An air cylinder turns an oil valve by a quarter turn through this rack. Datum: the valve gear's axis, with the cylinder at rest; the pull is to the right.

- Gear: hardened stainless, module 1, 21 teeth, 20°, below the rack.
- Guide: a channel from 9.4 to 21.1 mm above the axis and 6.2 mm from front to back, closed 25.5 mm left of the axis. The gear's teeth fill all but the rear 0.7 mm of its depth.
- Link to the cylinder: a flat face 5.7 mm behind the channel's front wall, with M3 threads at 44 and 52.5 mm right, 15.5 mm up. Screws go in from the front, and nothing may stand proud there.

The cylinder pulls with up to 78 N over 16.5 mm. It is about 70 °C, and grease is banned because the oil is for consumption. 120 a year.

Without grease, the rack should be softer than the gear and slide well on steel. Free-cutting brass does both, and the cheaper part takes the wear. But the common grade, C360, holds about 3% lead, and its wear dust has no place beside oil for consumption. The rack is therefore of a lead-free silicon brass, C69300, which holds less than 0.1% lead and is still far softer than the gear. The bar is milled, then its teeth are cut.

It is 5.5 mm thick and 11.5 mm high, which leaves 0.1 mm above and below in the channel, so the guide and not the link holds the mesh. The pitch line lies 10.5 mm above the axis. The tooth gaps are 0.12 mm wider than nominal for backlash.

During the pull the contact moves from 0 to 16.5 mm left along the bar. Ten gaps, from 21 mm left to 7 mm right, cover that with overlap at both ends. At 78 N a tooth sees about 78/(5.3 x 0.48) = 31 MPa.

The bar runs on to 57.5 mm right, where two countersunk M3 screws hold the link and end flush with the front.

The part in FreeCAD (millimetres):

```python
"""Valve rack, of lead-free silicon brass C69300: x right, y to the rear, z up. The gear's axis lies at x = 10.5, z = 23, and the channel's front wall at y = 14.8."""

import math
import FreeCAD as App
import Part
from FreeCAD import Vector

REAR = Vector(0, 1, 0)
CLEARANCE = {3: 3.4, 4: 4.5, 5: 5.5, 6: 6.6}  # ISO 273, medium


class Screws:
    """Like screws of one joint: where their heads bear, the way they point, and what they clamp before the thread."""

    def __init__(self, d, way, grip, seats):
        self.d = d
        self.way = way
        self.grip = grip
        self.seats = seats


PISTON_X = 10.5
VALVE_Z = 23
GEAR_MODULE = 1
GEAR_TEETH = 21
BACKLASH = 0.12
RACK_BAR_X, RACK_BAR_Y, RACK_BAR_TOP, RACK_GAPS = (-10.5, 68), (15, 20.5), 44, range(-7, 3)
RACK_LINE = VALVE_Z + GEAR_MODULE * GEAR_TEETH / 2
LINK_HOLES = (54.5, 63)
RACK_BAR_SCREWS = Screws(3, REAR, RACK_BAR_Y[1] - RACK_BAR_Y[0], [Vector(x, RACK_BAR_Y[0], 38.5) for x in LINK_HOLES])


def clearance_holes(screws):
    """Holes for the shanks, with countersinks."""
    holes = []
    for point in screws.seats:
        holes.append(Part.makeCylinder(CLEARANCE[screws.d] / 2, screws.grip, point, screws.way))
        holes.append(Part.makeCone(1.12 * screws.d, screws.d / 2, 0.62 * screws.d, point, screws.way))
    return holes


def mirrored(points):
    """A whole outline from its right half."""
    return points + [(-a, b) for a, b in reversed(points)]


def rack_gap_x(k):
    return PISTON_X + (k + 0.25) * math.pi * GEAR_MODULE


tips, lean, half = RACK_LINE - GEAR_MODULE, math.tan(math.radians(20)), (math.pi * GEAR_MODULE / 2 + BACKLASH) / 2
width, depth = RACK_BAR_X[1] - RACK_BAR_X[0], RACK_BAR_Y[1] - RACK_BAR_Y[0]
rack = Part.makeBox(width, depth, RACK_BAR_TOP - tips, Vector(RACK_BAR_X[0], RACK_BAR_Y[0], tips))

outline = mirrored([(half + lean * GEAR_MODULE, -GEAR_MODULE), (half - 1.25 * lean * GEAR_MODULE, 1.25 * GEAR_MODULE)])
gaps = []
for k in RACK_GAPS:
    points = [Vector(rack_gap_x(k) + a, RACK_BAR_Y[0], RACK_LINE + b) for a, b in outline]
    gaps.append(Part.Face(Part.makePolygon(points + points[:1])).extrude(REAR * depth))
rack = rack.cut(gaps)

for hole in clearance_holes(RACK_BAR_SCREWS):
    rack = rack.cut(hole)

result = rack.removeSplitter()
Part.show(result)
```
